An air cylinder on a lifted gripper head pushes a sliding group of grippers sideways. Please design the cross member that holds the cylinder by its nose; 120 are needed a year. Take the cylinder's axis as datum. The nose is threaded M30 × 1.5, is 26 mm long and carries an 8 mm nut. The cylinder pushes or pulls up to 480 N along its axis. The member spans two parallel side plates whose inner faces are 195 mm to the left and right. Each plate has 9 mm holes 25 mm above and below the axis. Two 25 mm guide rods run 75 mm below the axis, across the member. The head rises and falls 25 times a minute, so mass counts.

The member is a short beam with 480 N at its middle. Mass counts, so it is 6061 aluminium, sawn from flat bar and milled to 390 mm to fit between the plates.

At 15 mm thick, with the 8 mm nut, it uses 23 mm of the 26 mm nose. Its height of 70 mm leaves 27.5 mm above the guide rods. The weakest section is at the nose hole, where 39 mm of height remains. Taken as simply supported, the bending is 480 × 390/4 = 47 N m and the stress 32 MPa.

The hole is 31 mm, 1 mm over the thread, so the cylinder can line up with its load before the nut is tightened. Each end has two M8 threads, 18 mm deep and 50 mm apart, which also stop the bar from turning.

CAD program (OpenSCAD, mm):

```openscad
// Cylinder bridge.
//
// Heights are from the floor, with the head raised: the cylinder's axis runs along Y at x = 0, z = 2145.

$fn = 96;
eps = 0.01;

BOTH = [-1, 1];

// M8
THREAD = 8;
PITCH = 1.25;
TAP_DRILL = 6.8;

HEAD_HALF = 220;
SIDE_BEAM = [25, 130];
SPREAD_Z = 2145;
SPREAD_BRIDGE_H = 70;
SPREAD_BRIDGE_T = 15;
SPREAD_BRIDGE_SCREW = 25;
NOSE_NUT = [30, 36, 8];  // M30 x 1.5

HEAD_BAR_HALF = HEAD_HALF - SIDE_BEAM[0];
HEAD_BAR_TOP = SPREAD_Z + SPREAD_BRIDGE_H / 2;

// A hole down from z = 0.
module hole(d, depth) {
    translate([0, 0, -depth])
        cylinder(d = d, h = depth + eps);
}

// A thread is a hole of its major diameter.
module blind_thread(d, depth) {
    hole(d, depth);
    hole(TAP_DRILL, depth + 3 * PITCH);
}

module head_bar(bottom, t) {
    difference() {
        translate([-HEAD_BAR_HALF, -t / 2, bottom])
            cube([2 * HEAD_BAR_HALF, t, HEAD_BAR_TOP - bottom]);
        for (side = BOTH, dz = BOTH * SPREAD_BRIDGE_SCREW)
            translate([side * HEAD_BAR_HALF, 0, SPREAD_Z + dz])
                rotate([0, side * 90, 0])
                    blind_thread(THREAD, 18);
    }
}

module cylinder_bridge() {
    difference() {
        head_bar(HEAD_BAR_TOP - SPREAD_BRIDGE_H, SPREAD_BRIDGE_T);
        // the cylinder finds its place before its nut is tightened
        translate([0, 0, SPREAD_Z])
            rotate([90, 0, 0])
                cylinder(d = NOSE_NUT[0] + 1, h = SPREAD_BRIDGE_T + 2 * eps, center = true);
    }
}

cylinder_bridge();
```
